The output shaft of a toy gear motor: it takes 0.06 N m from a plastic gear to a wheel's hub. Distances are from its inner end.

It runs in a blind bore of 4.08 mm whose mouth is at 4.8 mm, and in a bush of the same bore from 18.5 to 23 mm. The gear sits between them: its hub may take up 6.2 to 18.3 mm, and it is pressed on from the outer end. The wheel's hub has a hexagonal hole 3.14 mm across flats at its inner end and 3.04 mm at its outer end, from about 50 to 54.5 mm, and is pushed on and pulled off by a child. In between, the shaft passes through a plastic tube with a 6.2 mm bore.

With the wheel off, the shaft stands bare. It must not hurt a child, be pulled out or pushed in, or bend for good under 70 N across its tip. We use 80,000 a year, indoors.

The bare tip sets the diameter. It stands 31 mm out of the bush, so 70 N makes 2,170 N mm there, and a 4 mm shaft sees about 345 MPa. The blows described below do not form the shaft there, so they do not harden it, and the wire itself must bear that. C10C in the soft state usual for heading does not: it yields at about 200 to 300 MPa. The wire must be bought hard-drawn, with a yield point of at least 400 MPa, and not annealed afterwards. Nails are headed from such wire.

A collar of 6 mm diameter and 1.2 mm thickness starts at 5 mm. It is trapped between the bore's mouth and the gear's hub, which the bush stops in turn, so the shaft cannot leave either way. The gear is pressed down to it on a knurled seat of 4.2 mm diameter and 10 mm length.

The outer 5.5 mm is a hexagon 3 mm across flats. It slides into the hub easily, with 0.05 mm to spare at the tip as long as it is nowhere over 3 mm, and carries the torque without a pin. The end is rounded by 0.8 mm, which makes it blunt and helps it find the hole. The whole shaft is 54 mm long.

All of this but the knurl comes from hard-drawn 4 mm wire in two blows: the first extrudes the hexagon, the second upsets collar and seat. At this volume that wastes no metal, where turning would cut the whole shaft down from 6 mm. The knurl is rolled next, and the shaft is blackened at the end.

The model, in build123d:

```python
"""Axle. It runs in the housing and the bush. Its collar and its gear lie between the two, so that it can be neither pulled out nor pushed in."""

import math
from build123d import *

DRAFT = 0.6
PLAY = 0.1
LEAD = 0.3
TILE_EDGE = 65
TILE_THICK = 5
NOSE = TILE_THICK / 2
SQUARE_HALF = TILE_EDGE / 2 - NOSE
SIDE_STEP = 3
EYE_THICK = 7
PANEL_BOSS = 7.9
RIM_WIDTH = 19
WEB_OUT = 12.4  # the middle of the wheel, from the face of the arm that carries it
OUTPUT_FOOT = 25
AXLE_D, AXLE_AF, AXLE_HEXAGON, AXLE_TIP_R = 4, 3, 5.5, 0.8
AXLE_JOURNAL, AXLE_COLLAR_D, AXLE_COLLAR, AXLE_SEAT_D, AXLE_SEAT = 5, 6, 1.2, 4.2, 10
RHOMBUS_Y = SQUARE_HALF + SIDE_STEP
LONG_Y = RHOMBUS_Y + NOSE + PANEL_BOSS + PLAY
SHORT_Y = LONG_Y + EYE_THICK + PLAY
STUB_Y = SHORT_Y + EYE_THICK


def sin(degrees):
    return math.sin(math.radians(degrees))


def cos(degrees):
    return math.cos(math.radians(degrees))


AXLE_LENGTH = round(STUB_Y + WEB_OUT + RIM_WIDTH / 2 - 0.5 - OUTPUT_FOOT)


def discs(radius, *places):
    with BuildSketch() as outline:
        with Locations(*(places or [(0, 0)])):
            Circle(radius)
    return outline.sketch


def hexagon(across_flats):
    with BuildSketch() as outline:
        RegularPolygon(across_flats / 2, 6, major_radius=False)
    return outline.sketch


def profile(points, plane=Plane.XZ):
    """A closed outline through (u, v) or (u, v, corner radius)."""
    corners = []
    for before, here, after in zip(points[-1:] + points[:-1], points, points[1:] + points[:1]):
        at, radius = Vector(here[:2]), here[2] if len(here) == 3 else 0
        back, on = (Vector(before[:2]) - at).normalized(), (Vector(after[:2]) - at).normalized()
        half = back.get_angle(on) / 2
        reach = radius / math.tan(math.radians(half))
        corners.append((at + back * reach, at + (back + on).normalized() * (radius / sin(half) - radius), at + on * reach) if radius else (at,))
    edges = [Edge.make_three_point_arc(*corner) for corner in corners if len(corner) == 3]
    edges += [Edge.make_line(a[-1], b[0]) for a, b in zip(corners, corners[1:] + corners[:1])]
    return Sketch([plane * Face(Wire(edges))])


def raised(sketch, start, end, draft=DRAFT, mode=Mode.ADD):
    """Extrudes a sketch from one height to another; it narrows on the way by the draft."""
    if end > start or not draft:
        return extrude(sketch.moved(Location((0, 0, start))), amount=abs(end - start), dir=(0, 0, end - start), taper=draft, mode=mode)
    prism = extrude(sketch, amount=start - end, dir=(0, 0, 1), taper=draft, mode=Mode.PRIVATE)
    return mirror(prism, about=Plane.XY.offset(start / 2), mode=mode)


def turned(points, mode=Mode.ADD):
    return revolve(profile(points), Axis.Z, mode=mode)


SEAT_START = AXLE_JOURNAL + AXLE_COLLAR


def axle_outline():
    """Radius and height from end to end: journal, collar, knurled seat, shank, and a blunt tip that the hexagon is formed on."""
    r, seat, corner, neck = AXLE_D / 2, AXLE_SEAT_D / 2, AXLE_AF / 2 + 0.25, AXLE_LENGTH - AXLE_HEXAGON
    tip = [(corner - AXLE_TIP_R * (1 - cos(a)), AXLE_LENGTH - AXLE_TIP_R * (1 - sin(a))) for a in (0, 45, 90)]
    return [(0, 0), (r - LEAD, 0), (r, LEAD), (r, AXLE_JOURNAL), (AXLE_COLLAR_D / 2, AXLE_JOURNAL), (AXLE_COLLAR_D / 2, SEAT_START), (seat, SEAT_START),
            (seat, SEAT_START + AXLE_SEAT - LEAD), (r, SEAT_START + AXLE_SEAT), (r, neck - 0.5), (corner, neck), *tip, (0, AXLE_LENGTH)]


# the seat's knurl is drawn plain
with BuildPart() as axle:
    turned(axle_outline())
    raised(discs(AXLE_D) - hexagon(AXLE_AF), AXLE_LENGTH - AXLE_HEXAGON, AXLE_LENGTH, 0, Mode.SUBTRACT)

result = axle.part
```
